This is the fixed column of a patient lift, 300 a year. A 100 × 90 mm mast slides in it on guides 5.8 mm thick, with 0.2 mm of play a side. Worst moment: 900 N m, toward the patient.

Datum: the foot's centre, on a welded flange; the patient is at -x, and 100 mm lies along x. At full lift the mast's foot is at z = 763 and wants 400 mm of guidance. When lowered, the boom's plate comes down to z = 1,210, above a collar that stands 8 mm over the column.

The actuator enters from below with its motor already on: 56 mm in diameter, at x = 18, z = 78, sticking out toward +y. Its foot pin (16 mm head) goes in from -y at x = 0, z = 16. Its hand shaft points to -x at z = 104 and ends 54 mm from the axis; a handwheel with a 20 mm hub is pushed onto it from outside.

Cables cross at x = -36, z = 19 (25 mm grommets) and enter the front at y = 22, z = 174 (12 mm). M4 screws: collar, both y sides, x = ±40, z = 1,172; stop box, front, y = 33, z = 1,099 and 1,149; handset, back, z = 949.

Mast, guides and play set the bore at 112 × 102 mm. A 4 mm wall makes it a 120 × 110 mm tube, in S355. Even with the foot's openings taken out, 900 N m gives under 20 MPa. The wall serves the threads instead: M4 gets 5.7 turns in 4 mm, so the small parts need no nuts inside, where the mast runs. The tube must have no inner weld seam, and as 120 × 110 mm is no common size, it is drawn to order.

It is sawn to 1,188 mm. That leaves 425 mm of mast inside at full lift, and 14 mm between collar and boom plate when lowered.

The motor's way out is a notch in the +y wall only, 66 mm wide and 120 mm high. It is open at the foot, since the actuator slides in with its motor on. Its upper corners have a 10 mm radius from the cutter.

A 20 mm hole admits the foot pin with its head, and a 25 mm hole in the front lets the handwheel's hub reach the hand shaft. All holes are drilled in one jig.

CAD program (FreeCAD, mm):

```python
"""Outer column. Its foot is z = 0; the heights named _Z and _TOP are from the floor, which lies 496 lower."""

import FreeCAD as App
import Part
from FreeCAD import Vector

DECK_Z = 484
OUTER_X, OUTER_Y, OUTER_R, OUTER_TOP = 120, 110, 6, 1684
OUTER_WALL = 4  # drawn tube without an inner seam
FLANGE_T = 12
NOTCH = (-15, 51, 120)  # from x, to x and height of the way out for the motor
DUCT_X, DUCT_Z, DUCT_D = -36, 515, 25  # cable way through the column's foot
PIN_WAY_D = 20  # the actuator's foot pin goes in through the near wall, and its clip through the motor's notch
COLLAR_SCREW_X, COLLAR_SCREW_Z = 40, 1668
OUTER_Z = DECK_Z + FLANGE_T
LUG_RISE = 28
CRANK_Z, CRANK_WAY_D = 600, 25  # the actuator's hand shaft lies behind a hole in the column's front
FOOT_PIN_Z = DECK_Z + LUG_RISE
STOP_Y = 33
STOP_Z = 1620
STOP_LUGS = 50
TRUNK_Y = 22
STOP_LEAD_Z, GROMMET_D = 670, 12  # the stop box's lead enters the column here, above the handwheel
STUD_Z = 1445
PX = (1, 0, 0)
NX = (-1, 0, 0)
PY = (0, 1, 0)
PZ = (0, 0, 1)


def rounded_box(length, width, height, corner, along, r):
    """A box with its four edges along the given axis rounded."""
    box = Part.makeBox(length, width, height, Vector(*corner))
    edges = [e for e in box.Edges if abs(e.tangentAt(e.FirstParameter).dot(Vector(*along))) > 0.99]
    return box.makeFillet(r, edges)


def hole(start, along, d, depth, tap=False):
    """A drilled hole; tap: d is its metric thread."""
    return {"at": start, "along": along, "d": d, "depth": depth, "tap": tap}


def cut_holes(shape, holes):
    return shape.cut([Part.makeCylinder(h["d"] / 2, h["depth"], Vector(*h["at"]), Vector(*h["along"])) for h in holes])


OUTER_L = OUTER_TOP - OUTER_Z
OUTER_HOLES = [
    *[hole((DUCT_X, s * OUTER_Y / 2, DUCT_Z - OUTER_Z), (0, -s, 0), DUCT_D, OUTER_WALL) for s in (-1, 1)],
    *[hole((k * COLLAR_SCREW_X, s * OUTER_Y / 2, COLLAR_SCREW_Z - OUTER_Z), (0, -s, 0), 4, OUTER_WALL, tap=True) for s in (-1, 1) for k in (-1, 1)],
    *[hole((-OUTER_X / 2, STOP_Y, STOP_Z + s * STOP_LUGS / 2 - OUTER_Z), PX, 4, OUTER_WALL, tap=True) for s in (-1, 1)],
    hole((-OUTER_X / 2, TRUNK_Y, STOP_LEAD_Z - OUTER_Z), PX, GROMMET_D, OUTER_WALL),
    hole((-OUTER_X / 2, 0, CRANK_Z - OUTER_Z), PX, CRANK_WAY_D, OUTER_WALL),
    hole((0, -OUTER_Y / 2, FOOT_PIN_Z - OUTER_Z), PY, PIN_WAY_D, OUTER_WALL),
    hole((OUTER_X / 2, 0, STUD_Z - OUTER_Z), NX, 4, OUTER_WALL, tap=True)]
NOTCH_R = 10

column = rounded_box(OUTER_X, OUTER_Y, OUTER_L, (-OUTER_X / 2, -OUTER_Y / 2, 0), PZ, OUTER_R)
bore = rounded_box(OUTER_X - 2 * OUTER_WALL, OUTER_Y - 2 * OUTER_WALL, OUTER_L,
                   (OUTER_WALL - OUTER_X / 2, OUTER_WALL - OUTER_Y / 2, 0), PZ, OUTER_R - OUTER_WALL)
column = column.cut(bore)
notch = rounded_box(NOTCH[1] - NOTCH[0], OUTER_Y, 2 * NOTCH[2], (NOTCH[0], 0, -NOTCH[2]), PY, NOTCH_R)
column = column.cut(notch)
column = cut_holes(column, OUTER_HOLES)

result = column
Part.show(result)
```
